- Ornamental end nuts for the axle of a desk globe, two on each: 40,000 a year.
- Datum: the outer face of the frame's sleeve, 9.5 mm across, on which the nut seats.
- The axle is M4 × 0.7 with a 0.5 mm chamfer on its tip. It stands 6 mm out of one sleeve and 5.5 mm out of the other.
- One nut is run home with thread lock and serves as the axle's head. The other is tightened against its sleeve as a lock nut. Both must seat before the thread runs out.
- The upper one is the globe's highest point, and a hand may lean on it with 60 N. No sharp tip.
- Brass-coloured, dry rooms.

A ball on a neck and flange gives the hand a round end and the sleeve a flat seat. It is turned from C360 brass bar in one piece and polished, so the colour needs no plating.

Thread depth settles the inside. The blind hole is 8.8 mm deep and tapped to 7.7 mm. The tap's lead spoils the last 2.1 mm, but the axle's chamfer reaches 0.5 mm into it, so 6.1 mm of axle goes in and the 6 mm end just seats. A countersink 4.6 mm across clears the thread's start.

Ball and flange are both 8.5 mm across, inside the sleeve's 9.5 mm. The neck is 6.5 mm, which leaves 1.25 mm of wall round the M4 thread. The whole nut stands 10.25 mm high, with at least 1 mm of brass over the end of the hole.

The part in OpenSCAD (millimetres):

```openscad
// Finial. A cap nut: ball, neck and flange, seated on z = 0.

$fn = 96;

AXLE_D = 4;
AXLE_PITCH = 0.7;
FINIAL_D = 8.5;
FINIAL_CENTRE = 6;
NECK_D = 6.5;
COVE_R = 1.8;
FINIAL_HOLE_L = 8.8;  // to the tap's tip: 6.1 of the axle goes in before a lead of 3 pitches binds
FINIAL_THREAD_L = 7.7;
FINIAL_SINK_D = 4.6;

eps = 0.01;
r = FINIAL_D / 2;

// The finial's cove as [radius, height]: its centre, its start on the flange and its end on the ball.
function neck() =
    let (
        ball = [0, FINIAL_CENTRE],
        cove_x = NECK_D / 2 + COVE_R,
        cove = [cove_x, FINIAL_CENTRE - sqrt(pow(r + COVE_R, 2) - pow(cove_x, 2))],
        start = [r, cove[1] - sqrt(pow(COVE_R, 2) - pow(cove_x - r, 2))],
        end = ball + (cove - ball) * (r / (r + COVE_R))
    )
    [cove, start, end];

// Points on an arc from angle a to angle b, without its first point.
function arc(centre, radius, a, b) =
    let (n = ceil(abs(b - a) * $fn / 360))
    [for (i = [1 : n])
        let (t = a + (b - a) * i / n)
        centre + radius * [cos(t), sin(t)]];

module nut() {
    points = neck();
    cove = points[0];
    start = points[1];
    end = points[2];
    start_angle = atan2(start[1] - cove[1], start[0] - cove[0]) + 360;
    end_angle = atan2(end[1] - cove[1], end[0] - cove[0]);

    rotate_extrude()
        polygon(concat(
            [[0, 0], [r, 0], start],
            arc(cove, COVE_R, start_angle, end_angle),
            arc([0, FINIAL_CENTRE], r, end_angle - 180, 90)
        ));
}

difference() {
    nut();

    // threaded hole and its countersink
    translate([0, 0, -eps]) {
        cylinder(d = AXLE_D, h = FINIAL_THREAD_L + eps);
        cylinder(r1 = FINIAL_SINK_D / 2 + eps, r2 = 0, h = FINIAL_SINK_D / 2 + eps);
    }

    // tap hole
    translate([0, 0, -eps])
        cylinder(d = AXLE_D - AXLE_PITCH, h = FINIAL_HOLE_L + eps);
}
```
